- A robot backs onto its dock and charges through two of these; a sprung pad presses on the end of each.
- Datum: rear face of the plastic block that carries it, on the contact's axis; z toward the dock.
- Block: 8 thick, with a 12.5 hole. A ledge stands 4 out of its rear face, 8.8 below the axis.
- Body cover: outer face at z = 42, with a 22 hole round the axis. The pad must touch the contact before the cover.
- Current: 20 A at 29 V, through a cable lug with an M5 hole on the inner side. The lug's screw must not bear on plastic, and tightening it must not turn the contact.
- Indoor air, several dockings a day.
- 200 a year.

Plastic creeps, so the current path has to be clamped metal on metal. I turn the contact from brass C360 and nickel-plate it against tarnish.

The head is 20 across, 1 mm clear of the cover's hole all round, and 45 long. It stands 3 mm proud of the cover.

Behind it a neck with an M12 x 1 thread passes through the block. Block, wave washer (DIN 137, pressed flat) and nut take 8 + 1.2 + 6 = 15.2 mm; the neck is 18 long. The last 2.8 mm stand free, and there an M5 screw clamps the lug straight onto brass. The wave washer keeps the nut tight if the block shrinks.

A flat, 8.5 from the axis and 6 long, lies 0.3 above the ledge and stops the contact from turning.

Round the M5 hole about 72 mm² of neck remain, so 20 A is below 0.3 A/mm².

CAD program (CadQuery, mm):

```python
"""Charging contact."""

import cadquery as cq

CONTACT_D = 20
CONTACT_L = 45
CONTACT_NECK = 12
CONTACT_NECK_L = 18
CONTACT_FLAT = (8.5, 6)
PITCH = {2.5: 0.45, 3: 0.5, 4: 0.7, 5: 0.8, 6: 1, 8: 1.25}
LEAD_IN = 0.4


def blind(d, depth, z):
    """Tapped to this depth, and drilled three pitches further."""
    mouth = cq.Workplane("XY", origin=(0, 0, z))
    thread = mouth.circle(d / 2).extrude(depth)
    core = mouth.circle((d - PITCH[d]) / 2).extrude(depth + 3 * PITCH[d])
    return thread.union(core)


CONTACT_THREAD = 17


def make_contact():
    """A nut and a wave washer on its threaded neck hold it in the block. The neck ends 2.8 beyond the nut, and there a screw clamps the lead's eye, metal on metal. In the robot +y points down, so the flat faces the ledge."""
    r, neck = CONTACT_D / 2, CONTACT_NECK / 2
    flat = (
        cq.Workplane("XY", origin=(0, CONTACT_FLAT[0], -1))
        .box(CONTACT_D, r + 1 - CONTACT_FLAT[0], CONTACT_FLAT[1] + 1, centered=(True, False, False))
    )
    return (
        cq.Workplane("XZ")
        .polyline([
            (0, -CONTACT_NECK_L),
            (neck - 2 * LEAD_IN, -CONTACT_NECK_L),
            (neck, 2 * LEAD_IN - CONTACT_NECK_L),
            (neck, 0),
            (r - LEAD_IN, 0),
            (r, LEAD_IN),
            (r, CONTACT_L - 1),
            (r - 1, CONTACT_L),
            (0, CONTACT_L),
        ])
        .close()
        .revolve(360, (0, 0, 0), (0, 1, 0))
        .cut(flat)
        .cut(blind(5, CONTACT_THREAD, -CONTACT_NECK_L))
    )


result = make_contact()
```
